This part links a robot's last wrist joint to its force sensor, and houses a circuit board. Depths are from its upper rim; 300 a year.

- Joint: a 78 mm spigot rests at 13. It has eight cone seats for M6 set screws at 6.2, at 22.5° and every 45°, a 3 mm dowel 35.25 mm out at 0°, and a cable boss 22 mm across that reaches to 19.
- A rubber band, 13 mm wide, covers the screws on a 99.6 mm seat; the joint is 102 mm outside.
- Sensor: 93.9 mm across, its face at 51, with eight M4 screws on an 86 mm circle, at 22.5° and every 45°. A plate behind it, at 62, moves slightly under load and must stay free.
- Board: 72 mm across, on four M3 posts on a 62 mm circle, at 45° and every 90°.
- Tool connector: M8 x 1, at 180°, depth 38.
- Load: 25 kg hanging, 160 Nm in a brake stop. Sealed against dust and condensation.

The part is a round can with a floor between joint and board. It is turned from 6061-T6 bar, so both seats run true to each other, and then drilled.

The floor is 5 mm thick, from 13 to 18. The spigot rests on it, the board's posts screw into it, and a 24 mm hole lets the cable boss through. The set screws sit at 6.5, 0.3 mm deeper than their seats, so their cones pull the spigot onto the floor. They have 10.8 mm of wall to hold in.

Below the floor is a room 78 mm across and 33 mm deep, for the 72 mm board with its plugs. That leaves a 12 mm wall, thick enough for the connector's thread and for M4 threads in the step at 51. On the bare round wall, the connector's 11 mm hexagon would leave gaps of up to 0.4 mm that its seal can't be trusted to close. So a flat is milled round that thread, 14 mm across and 0.5 mm deep, which leaves 11.5 mm of wall for the thread.

The sensor sits in a 94 mm recess. The 4 mm skirt round it ends at 61.5, half a millimetre short of the moving plate, so that no force bypasses the sensor.

The part in CadQuery (millimetres):

```python
"""Tool housing. z points up, and z = 0 is the wrist housing's mouth, 2 mm above this part's upper rim."""

import cadquery as cq

LEAD_IN = 0.5
SEAM = 2  # between a housing's mouth and the next link
BAND_T = 1.2

d = 102  # outside
band = 13  # width of the band, and depth of the socket under it
spigot_d = 78
ledge = 7  # width of a socket's floor
count = 8  # radial screws
wedge = 6  # cone-point set screws at an output flange: thread
dowel = 3
cable_tube = 16  # outside

TOOL_WEB, TOOL_ROOM, TOOL_SOCKET_Z = -20, 78, -40
SENSOR_D = 94
SENSOR_TOP = -53
SENSOR_HUB = -64
SENSOR_CIRCLE = 86
TOOL_BOARD_CIRCLE = 62

r = d / 2
socket_floor = -SEAM - band
groove, skirt, way = r - BAND_T, SENSOR_HUB + 0.5, cable_tube / 2 + 4
web = socket_floor - TOOL_WEB

housing = (
    cq.Workplane("XZ")
    .polyline([
        (way, TOOL_WEB),
        (TOOL_ROOM / 2, TOOL_WEB),
        (TOOL_ROOM / 2, SENSOR_TOP),
        (SENSOR_D / 2, SENSOR_TOP),
        (SENSOR_D / 2, skirt + LEAD_IN),
        (SENSOR_D / 2 + LEAD_IN, skirt),
        (r - 1, skirt),
        (r, skirt + 1),
        (r, socket_floor),
        (groove, socket_floor),
        (groove, -SEAM),
        (spigot_d / 2 + LEAD_IN, -SEAM),
        (spigot_d / 2, -SEAM - LEAD_IN),
        (spigot_d / 2, socket_floor),
        (way, socket_floor),
    ])
    .close()
    .revolve(360, (0, 0, 0), (0, 1, 0))
)

# sensor screws
thread, pitch, depth = 4, 0.7, 8.5
core = (thread - pitch) / 2
drill_depth = depth + 3 * pitch
sensor_screw = (
    cq.Workplane("XZ")
    .polyline([
        (0, -0.5),
        (thread / 2, -0.5),
        (thread / 2, depth),
        (core, depth),
        (core, drill_depth),
        (0, drill_depth + 0.6 * core),
    ])
    .close()
    .revolve(360, (0, 0, 0), (0, 1, 0))
    .val()
)
sensor_screws = (
    cq.Workplane("XY", origin=(0, 0, SENSOR_TOP))
    .polarArray(SENSOR_CIRCLE / 2, 22.5, 360, 8)
    .eachpoint(lambda place: sensor_screw.moved(place), useLocalCoordinates=True)
)
housing = housing.cut(sensor_screws)

# standoffs
standoffs = (
    cq.Workplane("XY", origin=(0, 0, TOOL_WEB))
    .polarArray(TOOL_BOARD_CIRCLE / 2, 45, 360, 4)
    .circle(3 / 2)
    .extrude(web)
)
housing = housing.cut(standoffs)

# dowel
dowel_hole = (
    cq.Workplane("XY", origin=(0, 0, TOOL_WEB))
    .center((spigot_d - ledge - 0.5) / 2, 0)
    .circle((dowel + 0.1) / 2)
    .extrude(web)
)
housing = housing.cut(dowel_hole)

# set screws: their cones press the output flange on the socket's floor with about 16 kN:
# the seat opens only at 280 Nm, and friction and cones together carry the torque, without play
set_screw = (
    cq.Workplane("YZ", origin=(spigot_d / 2 - 0.5, 0, -SEAM - band / 2))
    .circle(wedge / 2)
    .extrude(groove - spigot_d / 2 + 1)
)
for k in range(count):
    housing = housing.cut(set_screw.rotate((0, 0, 0), (0, 0, 1), 360 / count * (k + 0.5)))

# tool socket, with a flat for the hexagon's seal
socket_plane = cq.Workplane("YZ", origin=(-r - 0.5, 0, TOOL_SOCKET_Z))
housing = (
    housing
    .cut(socket_plane.circle(14 / 2).extrude(0.5 + 0.5))
    .cut(socket_plane.circle(8 / 2).extrude(r - TOOL_ROOM / 2 + 1))
)

result = housing
```
